The gap between a mobile robot's two front wheel modules needs a cover that also carries the safety scanner. 20 a year, indoors.

Widths are from the robot's middle, heights from the floor, in mm. The modules' front faces are flush, and the part lies on them.
- M3 threads in the modules: ±99 at 218 and 268; ±111 at 285 and 333.
- Round covers on the same faces, 62 across and 5 thick: ±127 at 243; ±137 at 309.
- Computer's connector field: ±79.5, from 296.5 to 339.5, standing 1 mm proud of the modules' faces. Its plugs stay accessible.
- Deck above: underside at 340. Floor plate: underside at 207, its edge to be hidden.
- Scanner: 1.2 kg, 105 deep, M5 threads at ±36, heights 222 and 255, with a 3 mm spacer sheet behind it. Two cables at 0 and 22, height 278, in grommets for 12 mm holes.

Everything this part touches lies in one plane, so it stays a flat sheet: 3.04 mm 5052, laser-cut and anodised, with no bends. The scanner's 12 N acts about 55 mm in front of it. That is 0.65 N m, little for this thickness.

It spans 236 mm and runs from 202 mm, 5 mm below the floor plate, to 0.3 mm under the deck. The round covers are thicker than the sheet, so its edges are cut back round them with 0.5 mm to spare.

The connector field gets a notch 160 mm wide that is open at the top. The panel then comes off forwards without touching the computer.

Eight 3.4 mm holes take the M3 screws, four 5.5 mm holes the scanner's, which go in from behind. The tightest land is 2.2 mm, between the upper M3 holes and the cutouts beside them. These screws hold the cover and the scanner on it. Even if the top two took the 0.65 N m alone, 115 mm above the lowest two, each would pull with only 2.8 N, so I accept it.

The model, in CadQuery:

```python
"""Front panel, drawn lying down: x from the robot's middle, y the height above the floor, z outward from the modules' faces."""

import cadquery as cq

BOTH = (-1, 1)
CLEARANCE = {3: 3.4, 4: 4.5, 5: 5.5, 6: 6.6, 8: 9}
PANEL = 3.04
MODULE_X = 190
HEAD_TOP = 340
COVER_D = 62
STEER_OFFSET = 63
STEER_Z = 243
DRIVE_OFFSET = 53
DRIVE_Z = 309
SKIRT_Z = 202
END_HALF = 115
PORT_HALF, PORT_Z = 80, 296  # the notch round the connector field: half its width, and its lower edge
SCANNER_CABLES, SCANNER_CABLE_Z, GROMMET_D = (0, 22), 278, 12

END_PANEL_SCREWS = ((-91, 218), (-91, 268), (-79, 285), (-79, 333))
SCANNER_SCREWS = [(s * 36, z) for s in BOTH for z in (222, 255)]

covers = [(s * (MODULE_X - offset), z) for s in BOTH for offset, z in ((STEER_OFFSET, STEER_Z), (DRIVE_OFFSET, DRIVE_Z))]
end_screws = [(s * (MODULE_X + x), z) for s in BOTH for x, z in END_PANEL_SCREWS]

port = (
    cq.Workplane("XY", origin=(0, PORT_Z, 0))
    .box(2 * PORT_HALF, HEAD_TOP - PORT_Z, PANEL, centered=(True, False, False))
)

result = (
    cq.Workplane("XY", origin=(0, SKIRT_Z, 0))
    .box(2 * (END_HALF + 3), HEAD_TOP - 0.3 - SKIRT_Z, PANEL, centered=(True, False, False))
    .cut(port)
    .faces(">Z")
    .workplane(origin=(0, 0, PANEL))
    .pushPoints(covers)
    .hole(COVER_D + 1)
    .pushPoints(end_screws)
    .hole(CLEARANCE[3])
    .pushPoints(SCANNER_SCREWS)
    .hole(CLEARANCE[5])
    .pushPoints([(x, SCANNER_CABLE_Z) for x in SCANNER_CABLES])
    .hole(GROMMET_D)
)
```
